Design the plate that passes heat from a 60 W foil into a removable 100 mm round block. It is also the floor of a wet bay, so no liquid may pass it.

Datum: centre of the top face, angles from x. A 96 x 3 silicone O-ring, centred 5 mm below the top, seals to a 101.4 mm bore.

From above: two 3 x 8 dowels at radius 37 (45 and 225°), standing 3 mm proud, and two M2.5 screws at radius 35.5 (135 and 315°), reaching 6 mm in.

From below: three M3 screws at radius 38 (0, 120, 240°), reaching 5 mm; M3 cut-out screws at x = ±12, reaching 5.3 mm; and a 6 mm long M3 sensor stud at y = -15. The foil ring is 94 mm outside and 40 inside.

It works at 100 °C, 120 at worst, and meets water and ethanol. 3,000 a year.

Every fixing has to stop inside the metal, and that sets the thickness. Threads are 6.8 mm deep in holes that end about 8.1 mm down, so a 10 mm plate keeps at least 1.8 mm closed beyond each point.

It is 6061-T6: it conducts well, turns cleanly and takes anodising against water and ethanol. The disc is 100 mm across, to match the block, and is turned with its groove. The groove's floor is 96.6 mm, so the ring has (101.4 - 96.6) / 2 = 2.4 mm for its 3 mm cord, a squeeze of 20%. At 4 mm wide, the groove gives the squeezed cord room to spread and leaves a 3 mm lip above and below.

The dowel holes are reamed to 2.98 for a press fit, 5 mm deep, with a drilled relief beyond. Both faces stay flat for foil and block, with 0.4 mm chamfers at the rim.

The model, in OpenSCAD:

```openscad
// Hot plate.

$fn = 96;
eps = 0.01;

BLOCK_D = 100;
BLOCK_TURN = 45;
EDGE = 0.4;
BLOCK_SCREWS = [[0, -35.5], [0, 35.5]];
BLOCK_DOWELS = [[-37, 0], [37, 0]];
DOWEL_DEPTH = 5;
DOWEL_SEAT = 2.98;
PLATE_H = 10;
// the plate is the floor of the block's bay, so all its holes are blind
TAP_DEPTH = 6.8;
CORE_DEPTH = 7.7;
GROOVE_D = 96.6;
GROOVE_W = 4;
POSTS = [for (a = [0, 120, 240]) [38 * cos(a), 38 * sin(a)]];
CUT_OUT_SCREWS = [[-12, 0], [12, 0]];
SENSOR_AT = [0, -15];

module disc(height) {
    r = BLOCK_D / 2;
    rotate_extrude($fn = 360)
        polygon([
            [0, -height], [r - EDGE, -height], [r, EDGE - height],
            [r, -EDGE], [r - EDGE, 0], [0, 0]
        ]);
}

// Tapped or reamed to d, in a deeper hole with a drill's point.
module blind_hole(d, depth, core, core_depth) {
    rotate_extrude()
        polygon([
            [0, eps], [d / 2, eps], [d / 2, -depth], [core / 2, -depth],
            [core / 2, -core_depth], [0, -core_depth - 0.18 * core]
        ]);
}

module groove() {
    translate([0, 0, -PLATE_H / 2])
        difference() {
            cylinder(h = GROOVE_W, r = BLOCK_D, center = true);
            cylinder(h = GROOVE_W + 2 * eps, d = GROOVE_D, center = true, $fn = 360);
        }
}

difference() {
    disc(PLATE_H);
    groove();
    rotate(BLOCK_TURN) {
        for (at = BLOCK_SCREWS)
            translate(at) blind_hole(2.5, TAP_DEPTH, 2.05, CORE_DEPTH);  // M2.5
        for (at = BLOCK_DOWELS)
            translate(at) blind_hole(DOWEL_SEAT, DOWEL_DEPTH, 2.8, DOWEL_DEPTH + 1);
    }
    for (at = concat(POSTS, CUT_OUT_SCREWS, [SENSOR_AT]))
        translate([at[0], at[1], -PLATE_H])
            rotate([180, 0, 0])
                blind_hole(3, TAP_DEPTH, 2.5, CORE_DEPTH);  // M3
}
```
